The handwheel of a DN100 gate valve turns this shaft, which moves a nut and wedge up and down but does not itself rise. Heights are from the top of the lower thrust washer.

- Washers: 31 mm outside, 22.6 inside, 6.0 mm apart; allow 0.4 mm of end play.
- Nut, cut to match: 26 mm high, its foot at −141.5 when shut. It travels 102 mm up in at most 20 turns; clockwise lowers it, and it must hold its place. The shaft's thread runs in a 24 mm hole through the wedge.
- Lip seal: 22 mm running surface from −10 to −5; its free bore of 21.3 mm must not be scratched on assembly.
- Bush: 18 mm bore with two O-rings, from 7.5 to 25.
- Wheel: hub from 39 up, 14 mm square hole 19 mm deep, held by an M8 × 16 bolt on a 2 mm washer.
- 13 kN either way, 55 N·m; water at 115 °C.
- 4,000 a year.

Hot water and rubbing seals call for hard stainless, so I turn 420 bar, bought tempered to 800 MPa.

A 20 × 6 stub trapezoidal thread covers 102 mm in 17 turns. Its 6.2° lead angle lets friction hold the load, and it is left-hand, so clockwise lowers the nut. It runs out into a 14.8 mm relief, the thinnest section that carries the thrust: 13 kN / 172 mm² = 76 MPa before torsion.

The seal's land is 22 mm, so the 20 mm thread passes the lip untouched, and a cone eases the lip on. The collar is 31 mm across and 5.6 thick, which leaves the 0.4 mm of play.

Above it the shank is 17.92 mm. A short cone from 17 mm leads the O-rings onto it. The 13.7 mm square drops into the wheel and ends 0.5 mm below the hub's washer seat, so the bolt clamps the wheel. Its end is tapped M8, 16 mm deep.

The part in CadQuery (millimetres):

```python
"""Stem. Its foot is at z = 0, 141.5 mm below the top of the lower thrust washer."""

import math
import cadquery as cq

joint_z = 127
neck_h = 90
shoulder_z = 68
bush_reach = 13
thrust_t = 1.5
end_play = 0.4
stem_d, stem_play = 18, 0.08
square = 14
square_play = 0.3
tap_depth = 16
tap_drill = 6.8
drill_depth = 19
square_d, shank_lead = 17, 1.5  # over the square's corners, and the cone below it that leads the O-rings onto the shank
thread_d = 20
lead = 6
thread_depth = 2.5
thread_root = 2.4
thread_angle = 30
land_d, land_lead = 22, 2.5  # the lip seal's land; the thread passes the seal without touching it
collar_d, relief_d, relief_z, relief_w, relief_chamfer, centre_depth = 31, 14.8, 119, 9, 1.5, 4
nut_z = 55
wheel_z = 235.5
washer_z = 19
bolt_d = 8
bush_z = neck_h - bush_reach
collar_z = joint_z + shoulder_z + thrust_t - nut_z
collar_t = bush_z - shoulder_z - 2 * thrust_t - end_play
square_z = wheel_z - nut_z
stem_l = square_z + washer_z - 0.5
thread_turns = math.ceil((relief_z + relief_w / 2) / lead)
thread_start = relief_z + relief_w / 2 - thread_turns * lead


def tan(degrees):
    return math.tan(math.radians(degrees))


def turned(*points):
    """The solid that an outline of (radius, height) makes about Z."""
    return cq.Workplane("XZ").polyline(points).close().revolve(360, (0, 0), (0, 1))


def thread_groove(root, mouth, start, turns):
    """Turns of the left-hand trapezoidal groove, from radius root out or in to radius mouth."""
    half = thread_root / 2 + abs(mouth - root) * tan(thread_angle / 2)
    path = cq.Workplane(obj=cq.Wire.makeHelix(lead, lead, root, lefthand=True))
    turn = (
        cq.Workplane("XZ")
        .polyline([(root, -thread_root / 2), (mouth, -half), (mouth, half), (root, thread_root / 2)])
        .close()
        .sweep(path, isFrenet=True)
    )
    return [turn.translate((0, 0, start + k * lead)) for k in range(turns)]


r, shank, land, collar_top = thread_d / 2, (stem_d - stem_play) / 2, relief_z + relief_w, collar_z + collar_t
stem = turned((0, centre_depth), (centre_depth * tan(30), 0), (r - 3, 0), (r, 3), (r, relief_z - relief_chamfer), (relief_d / 2, relief_z),
              (relief_d / 2, land), (r, land), (land_d / 2, land + land_lead), (land_d / 2, collar_z), (collar_d / 2, collar_z),
              (collar_d / 2, collar_top), (shank, collar_top), (shank, square_z - shank_lead), (square_d / 2, square_z),
              (square_d / 2, stem_l - 2), (square_d / 2 - 0.7, stem_l), (0, stem_l))
stem = stem.cut(
    cq.Workplane("XY", origin=(0, 0, square_z))
    .circle(stem_d)
    .rect(square - square_play, square - square_play)
    .extrude(washer_z)
)
stem = stem.faces(">Z").workplane(origin=(0, 0, stem_l)).cboreHole(tap_drill, bolt_d, tap_depth, drill_depth)
for turn in thread_groove(r - thread_depth, r + 0.5, thread_start, thread_turns):
    stem = stem.cut(turn)

result = stem
```
